A round robot shows its state by a glowing band between its base and its tower. The band is in two halves, front and rear, and each comes off straight outward, forward or rearward, with its half of the base's skirt.

Datum: the robot's upright axis and the floor.
- Below: the skirt's top. Its rim is flat at height 217, from radius 242 to 245. Within 64° to each side of the half's middle a flange runs on inward to radius 223. The flange's top lies 0.2 mm lower than the rim at its root and 0.7 mm lower at its inner edge, except on three pads, 9 mm wide, that stand at 217. Over the last 26° at each end there is only the rim.
- Inside the rim: the robot's fixed deck, its top at 214 and its edge at radius 241.5.
- Above: a fixed cover, its underside at 242.5 and its rim at radius 241.
- Light: 60 LEDs facing outward, their faces at radius 220, at height 231, about 23 mm apart. They stay on the robot.
- The light should look even, without bright dots.
- Trolleys and shoes will knock it.
- The halves meet at the robot's sides with a narrow, even joint.
- 3,000 a year, front and rear alike.

Knocks rule out brittle clear plastics, and the band must pass light, so it is moulded in translucent polycarbonate. One mould makes both halves.

- The section is an L. The flange is 3 mm thick and starts at radius 223; it gives a wide face to bond to the skirt's flange and stays 3 mm clear of the LEDs when the half slides off. It rests on the skirt's rim and pads, so the adhesive must fill the 0.2 to 0.7 mm between them, as a two-part polyurethane does.
- Over the last 26° at each end, about 110 mm, the band is bonded only to the rim, on a width of 1.6 mm. This is its weak spot: a knock near the joint can peel it. A 2 mm bead of the same adhesive must be laid there, in the corner between the flange's underside and the inside of the skirt's wall, before the half goes onto the robot. It stays 1 mm above the deck.
- The upright wall stands about 19 mm from the LEDs. That is close to their 23 mm spacing, so their cones overlap before they reach it.
- The wall is about 4 mm thick at its foot and 2 mm at its rim. Its outside leans in by 2 mm and its inside opens upward by 0.4 mm, so both faces leave a mould that opens upward.
- The foot inside has a radius of 1.5 mm.
- The top ends at 242, 0.5 mm under the cover. Each half stops 0.3 mm short of the middle, which makes a 0.6 mm joint.

CAD program (build123d, mm):

```python
"""Light ring. Half of the diffuser: it is bonded to a skirt and comes off with it."""

from build123d import *

RADIUS = 250
WALL = 3
SEAM = 0.6
ROOT_BLEND = WALL / 2  # in the corners where two walls meet
SKIRT_ROWS = [(227, 28), (234, 42), (241, 75), (247, 115), (RADIUS, 160), (248, 195), (245, 217)]  # radius, height
SKIRT_TOP = SKIRT_ROWS[-1][1]
RING_TOP = 242
SILL = 619
TOWER_R = 210
TOWER_ROWS = [(241, 243), (231, 290), (222, 345), (215, 415), (211, 505), (TOWER_R, SILL - 10)]
SKIRT_FLANGE_R = 223


def upright(y):
    """A sketch plane with x across and z up; its normal points to -y, the robot's rear."""
    return Plane.XZ.offset(-y)


low, high = SKIRT_ROWS[-1][0] - 1.4, TOWER_ROWS[0][0] + 0.6  # leans in by 2 only, so that its inside draws
with BuildPart() as part:
    with BuildSketch(Plane.XZ) as sketch:
        root = (high - 2.4, SKIRT_TOP + WALL)
        Polygon((SKIRT_FLANGE_R, SKIRT_TOP), (low, SKIRT_TOP), (high, RING_TOP), (high - 2, RING_TOP), root, (SKIRT_FLANGE_R, SKIRT_TOP + WALL), align=None)
        fillet(sketch.vertices().sort_by_distance(root)[0], ROOT_BLEND)
    revolve(axis=Axis.Z)
    split(bisect_by=upright(-SEAM / 2))  # the joint over the skirt's seam

result = part.part
```
